- Stops oil thrown up by an exhaust valve from reaching the outlet of a vacuum pump's oil box.
- Datum: midpoint between two M5 tapped holes, 24 apart on a level line, in the upright rear face of the pump. Forward means over the pump.
- That face backs the part up to 17 above the datum; above this it is free. From 33 to the left on, the face rises to 36.
- Valve: centre 41 forward and 13 to the left. Its own cover plate reaches from 25 to 57 forward and from 17 right to 29 left, with its top 29.5 up. It is closed toward the right, and open at its left end, front and back. Gas and oil leave below that plate's edges, and need room to get out.
- Outlet mouth: 21 across, its middle 66 up, 39 to the left, 1 behind the face.
- Free height: 64 above the datum. Free depth behind the face: 6, and 15 at the screws.
- Load: oil spray only. Hot mineral oil, 65 °C.
- 3,000 pumps a year, one each.

Nothing loads this part but splashing oil, so thin sheet will do. DC01 of 1.5 mm, laser cut and bent, needs no tool of its own at this volume, and the oil keeps it from rusting.

It is a strip 44 wide with two bends of 45°, and its upper part widens to the left. The first leg is screwed flat to the pump's rear face and climbs past its top edge. A sloping part leads forward, and a level roof of 38 covers the valve. Leg and slope also stop what flies backward over that width. The outlet mouth lies 17 beyond the narrow part's left edge. The valve's cover plate opens to that side and ends 7 beyond the same edge, so a plain strip would leave oil a straight path to the mouth. The roof, and the slope from 40 above the screws upward, therefore reach 45 to the left instead of 22. Straight lines from the plate's open end to the mouth's far rim cross them no more than about 43 to the left. The slope's lower part stays narrow, to clear the pump's rear face where that rises to 36.

The roof's underside lies about 50 above the screws, 20 clear of the valve's cover plate. Gas gets out at the sides and front without being throttled.

Both bends turn the same way, with an inner radius of one thickness. The screw holes are 5.5.

The part in FreeCAD (millimetres):

```python
"""Spray baffle. A hood over an exhaust valve; the origin lies between its screws, on the pump's rear face.

x points right, y up and z backward, so the roof runs forward toward -z.
"""

import math
import FreeCAD as App
import Part
from FreeCAD import Vector

INCH = 25.4
SHEET = 0.06 * INCH
SPRAY_SCREWS, SPRAY_W, SPRAY_LEG, SPRAY_SLOPE, SPRAY_ROOF = [(-12, 40), (12, 40)], 44, 42, 24, 38
WING_FROM, WING_REACH = 40, 45  # height from which the slope is wider, clear of the rear face, and how far left it and the roof reach


def bent_strip(points, half_width):
    """Sheet along a middle line in (y, z), bent at an inner radius of one thickness."""
    points = [Vector(0, y, z) for y, z in points]
    normals = [Vector(1, 0, 0).cross(b - a).normalize() for a, b in zip(points, points[1:])]
    mitres = [(m + n) * (1 / (1 + m.dot(n))) for m, n in zip(normals, normals[1:])]
    mitres = [normals[0]] + mitres + [normals[-1]]
    outer = [p + m * (SHEET / 2) for p, m in zip(points, mitres)]
    inner = [p - m * (SHEET / 2) for p, m in zip(points, mitres)]

    profile = Part.Face(Part.makePolygon(inner + outer[::-1] + inner[:1]))
    strip = profile.translated(Vector(-half_width, 0, 0)).extrude(Vector(2 * half_width, 0, 0))
    for corners, radius in ((outer[1:-1], 2 * SHEET), (inner[1:-1], SHEET)):
        bends = [e for e in strip.Edges
                 if any(e.CenterOfMass.distanceToPoint(c) < 0.01 for c in corners)]
        strip = strip.makeFillet(radius, bends)
    return strip


run = SPRAY_SLOPE * math.sqrt(0.5)
roof = [(SPRAY_LEG - 8 + run, SHEET / 2 - run), (SPRAY_LEG - 8 + run, SHEET / 2 - run - SPRAY_ROOF)]
baffle = bent_strip([(-8, SHEET / 2), (SPRAY_LEG - 8, SHEET / 2), *roof], SPRAY_W / 2)

# The wing stands between the open end of the valve's cover plate and the outlet
wing_w = WING_REACH - SPRAY_W / 2
wing = bent_strip([(WING_FROM, SHEET / 2 - (WING_FROM - SPRAY_LEG + 8)), *roof], wing_w / 2)
baffle = baffle.fuse(wing.translated(Vector(-(SPRAY_W + wing_w) / 2, 0, 0))).removeSplitter()
for y, _ in SPRAY_SCREWS:
    baffle = baffle.cut(Part.makeCylinder(2.75, SHEET + 2, Vector(y, 0, -1)))

result = baffle
Part.show(result)
```
